Design the buffer that ends the inward stroke of a small air slide. It rides on the moving end plate and strikes the front of the fixed body, between two round openings 14.6 mm across, in line with the flanges named below.

- At the end of the stroke, plate and body are to stand 2 mm apart.
- It fits from behind into a 4 mm hole in the plate, through a web 2.5 mm thick. Beyond the web the hole widens to 6 mm for another 5.5 mm, up to the plate's front face, where nothing may stand out.
- Two round flanges, 10 mm across, lie in the same gap. Their centres are 10 mm to either side of the hole and 2 mm below it.
- Each stop brings 0.055 J, up to 30 times a minute. Meanwhile the air goes on pushing the plate toward the body, with up to 119 N.
- It is pushed in by hand, without glue or screws, and must be replaceable.
- 6,000 are needed a year.

A soft plug that snaps into the hole needs no other fastener, so the bumper is one moulding in TPU, which is elastic and wears well under repeated blows.

The head is 2 mm thick, which sets the gap. Its diameter is 9 mm: the flanges' centres are 10.2 mm away, so 10.2 - 5 - 4.5 leaves 0.7 mm for the rubber to bulge. Its sides overhang the openings, so the middle takes the blow.

The stem fills the 4 mm hole and is as long as the web, 2.5 mm. Behind it a barb of 4.7 mm catches 0.35 mm all round. The barb tapers to 3.6 mm at the tip, so it starts in the hole by itself, and it ends 4.5 mm from the shoulder, well inside the 8 mm plate. A 1.5 mm hole cores the head and stem.

I expect the head to give about 0.6 mm in a full stop, which is to be tested.

CAD program (build123d, mm):

```python
"""End bumper. Origin: the shoulder that lies on the end plate."""

from build123d import *

TABLE_X = 2
BUMPER_HOLE = 4
BUMPER_WEB = 2.5
BUMPER_HEAD_D, BUMPER_BARB_D, BUMPER_BARB, BUMPER_TIP_D, BUMPER_CORE_D = 9, 4.7, 2, 3.6, 1.5


def half_section(points):
    """The (radius, z) outline of a round piece."""
    with BuildSketch(Plane.XZ, mode=Mode.PRIVATE) as outline:
        with BuildLine():
            Polyline(*points, close=True)
        make_face()
    return outline.sketch


head, stem, barb, core = BUMPER_HEAD_D / 2, BUMPER_HOLE / 2, BUMPER_BARB_D / 2, BUMPER_CORE_D / 2
with BuildPart() as bumper:
    revolve(half_section([(core, -TABLE_X), (head - 0.5, -TABLE_X), (head, 0.5 - TABLE_X), (head, 0), (stem, 0), (stem, BUMPER_WEB), (barb, BUMPER_WEB),
                          (BUMPER_TIP_D / 2, BUMPER_WEB + BUMPER_BARB), (0, BUMPER_WEB + BUMPER_BARB), (0, BUMPER_WEB), (core - 0.1, BUMPER_WEB)]), axis=Axis.Z)

result = bumper.part
```
